Inside a prosthetic palm one pull line has to close four fingers, and each must go on closing after another has touched the object. Taking the pull line's end in the open hand as datum, the knuckles lie about 38 mm ahead, at 32.5 and 12 mm to one side and 12 and 33.5 mm to the other; their lines are 0.55 mm braid and run through guide holes 12 to 15 mm short of them, the pull line is 1 mm, and this piece travels 27 mm toward the wrist through a space 46 mm wide. The pull reaches about 105 N in closing and 330 N if the motor stalls, indoors, in ten hands a year.

Four fingers need three places where the pull can even out. One bar gives all three: it tilts about its middle eye, and near each end one line serves two fingers and slides through the bar.

The bar is 42 mm long and 5 mm thick. Each sliding line turns round a half circle of 5.5 mm radius in a tunnel 2 mm wide and high, so it bends gently inside the bar. With the hand open the outermost line leaves at about 47°, and would bend some 18° over the edge of a sharp mouth, which can fray it. The mouths' upright edges are therefore rounded by 1.1 mm, twice the line's thickness, which carries a line that leaves at up to 65°. The lines leave 6 and 17 mm either side of the middle, roughly toward their knuckles.

At stall each pair pulls 165 N at 11.5 mm from the eye, which is 1,900 N mm. The back bulges so that the bar is nearly 11 mm wide there, and the bending stress in the section through the 2.4 mm eye is about 27 MPa.

It is printed solid in PLA, lying flat, so this bending runs along the layers. The outer edges and the eye are rounded by 1 mm where the knotted line passes.

The part in CadQuery (millimetres):

```python
"""Whippletree. x points to the knuckles; the pull line's eye lies 2.2 mm behind the origin."""

import math

import cadquery as cq

LINE_HOLE = 2.4
THIN_LINE = 0.55
TREE_L = 42
TREE_W = 10
TREE_T = 5
TREE_PAIR, TREE_TURN = 11.5, 5.5  # one line serves two fingers, and slides round a half circle in the bar: its place and radius
TREE_EYE = (2.8 - TREE_W / 2, 0)
TIE_HOLE, EYE_BLEND = 2, 1
MOUTH_BLEND = 1.1  # at the tunnels' mouths; it starts 1 mm behind the bar's front, and so carries a line that leaves at up to 65 degrees


def tunnel():
    """A half circle round the origin, whose mouths widen toward x."""
    inner = TREE_TURN - THIN_LINE / 2
    outer = inner + TIE_HOLE
    m = MOUTH_BLEND
    k = m * math.sqrt(0.5)
    return (
        cq.Workplane("XY")
        .workplane(offset=-TIE_HOLE / 2)
        .moveTo(0, -outer)
        .threePointArc((-outer, 0), (0, outer))
        .threePointArc((k, outer + m - k), (m, outer + m))
        .lineTo(m, inner - m)
        .threePointArc((k, inner - m + k), (0, inner))
        .threePointArc((-inner, 0), (0, -inner))
        .threePointArc((k, -inner + m - k), (m, -inner + m))
        .lineTo(m, -outer - m)
        .threePointArc((k, -outer - m + k), (0, -outer))
        .close()
        .extrude(TIE_HOLE)
    )


w, l = TREE_W / 2, TREE_L / 2
tree = (
    cq.Workplane("XY")
    .workplane(offset=-TREE_T / 2)
    .polyline([(w, -l), (w, l), (-w + 2, l), (-w - 1, 0), (-w + 2, -l)])
    .close()
    .moveTo(*TREE_EYE)
    .circle(LINE_HOLE / 2)
    .extrude(TREE_T)
)
tree = tree.edges("|Z").edges(">>X[1]").fillet(3)
tree = tree.edges("|Z").edges(">X").fillet(1.5)
tree = tree.edges("|Z").edges("<X").fillet(30)
tree = tree.faces("|Z").edges().fillet(EYE_BLEND)

# the two tunnels
for y in (-TREE_PAIR, TREE_PAIR):
    tree = tree.cut(tunnel().translate((w - 1, y, 0)))

result = tree
```
